A toy robot's torso opens into a front and a back half. A contrasting band round the waist hides the step between chest and belt; this is its rear half.

Heights are from the belt's top face, widths from the middle, depths from the seam plane.
- It lies on the waist, whose half width grows from 33.9 mm at height 0 to 38.6 mm at 17.6 mm, and whose depth behind the seam grows from 22.9 to 25.4 mm.
- The belt's ledge below it is 2.1 mm wide; its top face falls by 0.4 mm from the seam, where heights are taken, to the back.
- The chest's lower edge above it runs through (0, 5.3), (23, 5.7), (28, 8), (35, 17) and (40, 17.6), the same on both sides; toward the back it lies up to 0.3 mm higher.
- The waist has two 2.6 mm holes, 14 mm either side of the middle at height 2.8, running straight forward.
- The torso must still open at the seam.
- Indoor use; children pick at the edges.
- 100,000 a year.

The band follows a surface that curves and widens upwards, so I mould it in ABS, which also cements well to a shell of the same plastic. It is 1.3 mm thick and lies 0.1 mm off the waist. Its outer face is then 1.4 mm out, inside the 2.1 mm ledge.

The upper edge follows the chest with 0.1 mm of play at the seam, which the draft of both pieces opens to about 0.6 mm at the back. The gap under the lower edge opens likewise, from 0.1 to about 0.8 mm. The band is about 5 mm tall in the middle and rises to about 17 mm at the sides. It ends on the seam plane, so the torso opens without breaking a glued joint.

Two pegs, 2.4 mm thick and 3 mm long, place it in the holes and take the cement. They point straight forward, along the mould's pull, so a two-plate mould makes the piece. The gate goes on an edge, away from the visible face.

The pegs alone don't hold the ends against a child's fingers. An outward pull of 1 N at the seam acts 24 mm from the strip beside a peg, which is 4.8 x 1.3 mm there, and stresses it to 18 MPa; ABS yields at about 40 MPa, so some 2 N bend it for good. So a gap-filling ABS cement also holds both ends, from 2 to 10 mm behind the seam. It is put on the band's inner face: as the band slides on from behind, the waist wipes any excess away from the seam, and the torso still opens. Only the last 2 mm then stand free, on a strip 17 x 1.3 mm. Even 20 N at the seam stress that strip to about 8 MPa, and the 8 x 17 mm of cement to about 0.8 MPa, where a sound ABS joint bears several.

CAD program (build123d, mm):

```python
"""Waist band back.

X runs across from the middle and Y up from the robot's floor, with the belt's top face at Y = 193. The seam is at Z = 0 and the back toward -Z.
Besides the pegs, both ends are cemented to the waist, from Z = -2 to -10; the cement is not drawn.
"""

import math
from functools import cache
from build123d import *

DRAFT = 2
RIB_DRAFT = 0.6
PLAY = 0.1  # between pieces that lie in each other
TALL = 45  # past every skin
PEG_D, PEG_L = 2.4, 3  # the trims are cemented on their pegs
WAIST_ROWS = [(187, 32.3, 23, 22), (217, 40.3, 27.5, 26.3)]  # under the band
LEDGE_ROWS = [(185, 36.4, 27.2, 25.4), (193, 36, 27, 25.2)]
BAND_TOP = [(0, 198.3), (23, 198.7), (28, 201), (35, 210), (60, 213)]  # the chest's lower edge
BAND_T, BAND_PEG = 1.3, (14, 195.8)


def tan(angle):
    return math.tan(math.radians(angle))


def pair(at):
    return [at, (-at[0], at[1])]


def mirrored(half):
    """An outline from its right half."""
    return [*half, *((-p[0], *p[1:]) for p in reversed(half) if p[0])]


def outward(a, b):
    """The normal on the right of the edge from a to b."""
    length = math.dist(a[:2], b[:2])
    return (b[1] - a[1]) / length, (a[0] - b[0]) / length


def mitre(point, m, n, by_m, by_n):
    """A corner between edges with the normals m and n, once these have moved out by so much."""
    cross = m[0] * n[1] - m[1] * n[0]
    if abs(cross) < 1e-6:
        return point[0] + m[0] * by_m, point[1] + m[1] * by_m
    return point[0] + (by_m * n[1] - by_n * m[1]) / cross, point[1] + (by_n * m[0] - by_m * n[0]) / cross


def outline(corners, grow=0.0, z=0.0):
    """A closed wire through corners (x, y) or (x, y, radius), grown all round."""
    if sum(a[0] * b[1] - a[1] * b[0] for a, b in zip(corners, [*corners[1:], corners[0]])) < 0:
        corners = corners[::-1]
    marks = []
    for k, corner in enumerate(corners):
        m, n = outward(corners[k - 1], corner), outward(corner, corners[(k + 1) % len(corners)])
        turn = math.copysign(1, m[0] * n[1] - m[1] * n[0])
        r = turn * max(corner[2] + turn * grow, 0.2) if len(corner) > 2 else 0
        centre = Vector(*mitre(corner, m, n, grow - r, grow - r), z)
        marks.append([centre + way.normalized() * r for way in (Vector(m), Vector(m) + Vector(n), Vector(n))])
    edges = []
    for mark, following in zip(marks, [*marks[1:], marks[0]]):
        if mark[0] != mark[2]:
            edges.append(Edge.make_three_point_arc(*mark))
        edges.append(Edge.make_line(mark[2], following[0]))
    return Wire(edges)


def pad(corners, z0=-3.0, z1=TALL, grow=0.0, taper=1.0, true_at=0.0, on=Plane.XY):
    """An outline drawn along Z. It has its size at true_at and narrows by taper; a cutter widens."""
    return Solid.make_loft([on * outline(corners, grow - (z - true_at) * tan(taper), z) for z in (z0, z1)], ruled=True)


def turned(profile, at=(0, 0, 0), axis=(0, 0, 1)):
    """A solid of revolution from its (radius, height) corners."""
    seam = Vector(0, 0, -1) if abs(Vector(axis).normalized().Z) < 0.9 else Vector(0.6, -0.8, 0)
    place = Plane(at, z_dir=axis, x_dir=seam - Vector(axis).normalized() * seam.dot(Vector(axis).normalized()))
    return Solid.revolve(Face(Wire.make_polygon([place.from_local_coords((r, 0, h)) for r, h in profile])), 360, Axis(at, axis))


def resampled(rows):
    """Rows at even steps, on curves that pass through the given ones and never overshoot them."""
    steps = [math.hypot(b[0] - a[0], max(abs(v - u) for u, v in zip(a[1:4], b[1:4]))) for a, b in zip(rows, rows[1:])]
    rates = [[(v - u) / h for u, v in zip(a, b)] for a, b, h in zip(rows, rows[1:], steps)]
    slopes = [rates[0], *([2 * p * q / (p + q) if p * q > 0 else 0 for p, q in zip(a, b)] for a, b in zip(rates, rates[1:])), rates[-1]]
    out, count = [], 2 * len(rows) - 2
    for i in range(count):
        s, k = i * sum(steps) / (count - 1), 0
        while k < len(steps) - 1 and s > steps[k]:
            s, k = s - steps[k], k + 1
        t, h = s / steps[k], steps[k]
        out.append([(1 + 2 * t) * (1 - t) ** 2 * a + t * (1 - t) ** 2 * h * p + t * t * (3 - 2 * t) * b + t * t * (t - 1) * h * q
                    for a, b, p, q in zip(rows[k], rows[k + 1], slopes[k], slopes[k + 1])])
    return out


def arch(low, high, depth, full):
    """The frame of a half section. full: how far its crown and its flank run straight, at the low and at the high side."""
    mid, half = (low + high) / 2, (high - low) / 2
    crown0, flank0, crown1, flank1 = (full * 2)[:4]
    return [(high, 0), (high - flank1 * depth * tan(DRAFT), flank1 * depth), (mid + crown1 * half, depth),
            (mid - crown0 * half, depth), (low + flank0 * depth * tan(DRAFT), flank0 * depth), (low, 0)]


def body(rows, wall=0.0, full=(0.42, 0.42), crisp=0.0, along="Y"):
    """Half of a link, lofted through rows (place, low side, high side, depth) and set in by wall. crisp sharpens its corners into facets."""
    rows = resampled(rows)
    frames = [arch(*row[1:4], row[4:] or full) for row in rows]
    wires = []
    for k, (row, frame) in enumerate(zip(rows, frames)):
        before, after = max(k - 1, 0), min(k + 1, len(rows) - 1)
        end = 1 - 2 * (row[0] - rows[0][0]) / (rows[-1][0] - rows[0][0])
        normals, moves = [outward(a, b) for a, b in zip(frame, frame[1:])], []
        for j, n in enumerate(normals):
            slope = sum((frames[after][i][c] - frames[before][i][c]) * n[c] for i in (j, j + 1) for c in (0, 1)) / 2 / (rows[after][0] - rows[before][0])
            moves.append(wall * (slope * end - math.hypot(1, slope)))
        normals, moves = [(0, -1), *normals, (0, -1)], [2, *moves, 2]
        corners = [Vector(mitre(p, *normals[j:j + 2], *moves[j:j + 2])) for j, p in enumerate(frame)]
        poles = [corners[0]]
        for a, b, c in zip(corners, corners[1:], corners[2:]):
            poles += [b + (a - b) * crisp, b, b + (c - b) * crisp] if crisp else [b]
        places = [(p.X, row[0] + end * (wall + p.Y * tan(DRAFT / 2)), p.Y) for p in [*poles, corners[-1]]]
        places = [(u, v, d) if along == "Y" else (v, u, d) for u, v, d in places]
        spans = len(places) - 2
        wires.append(Wire([Edge.make_bspline(places, [0, 0, *range(spans + 1), spans, spans], 2), Edge.make_line(places[-1], places[0])]))
    return above(Solid.make_loft(wires, ruled=len(wires) == 2), -1 if wall > 0 else 0)


def above(shape, z=0.0):
    return shape.split(Plane.XY.offset(z), Keep.TOP)


def centred(rows, side):
    """Rows of a symmetric link, for its front (1) or back (-1)."""
    return [(z, -half, half, front if side > 0 else back) for z, half, front, back in rows]


def flipped(shape, plane=Plane.XY):
    return shape.mirror(plane)


def depth_of(shape, at):
    """How far a skin stands from the seam at that place."""
    return max(point.Z for point, _ in shape.find_intersection_points(Axis((*at, 0), (0, 0, 1))))


def peg(at, floor):
    r = PEG_D / 2
    return turned([(0, floor - PEG_L), (r - 0.3, floor - PEG_L), (r, floor - PEG_L + 0.3), (r, floor + 0.7), (0, floor + 0.7)], (*at, 0))


@cache
def waist(side, wall):
    return body(centred(WAIST_ROWS, side), wall, (0.72, 0.7))


def band_zone(grow, bottom, taper):
    return pad(mirrored([(BAND_TOP[-1][0], bottom), *BAND_TOP[::-1]]), grow=grow, taper=taper)


def band_pegs(side):
    return [(at, depth_of(waist(side, 0), at)) for at in pair(BAND_PEG)]


side = -1

with BuildPart() as band:
    add(waist(side, -BAND_T - PLAY) & band_zone(-PLAY, LEDGE_ROWS[-1][0], RIB_DRAFT))
    add(body(centred(WAIST_ROWS, side), -PLAY, (0.72, 0.7)), mode=Mode.SUBTRACT)
    add([peg(*p) for p in band_pegs(side)])

result = band.part if side > 0 else flipped(band.part)
```
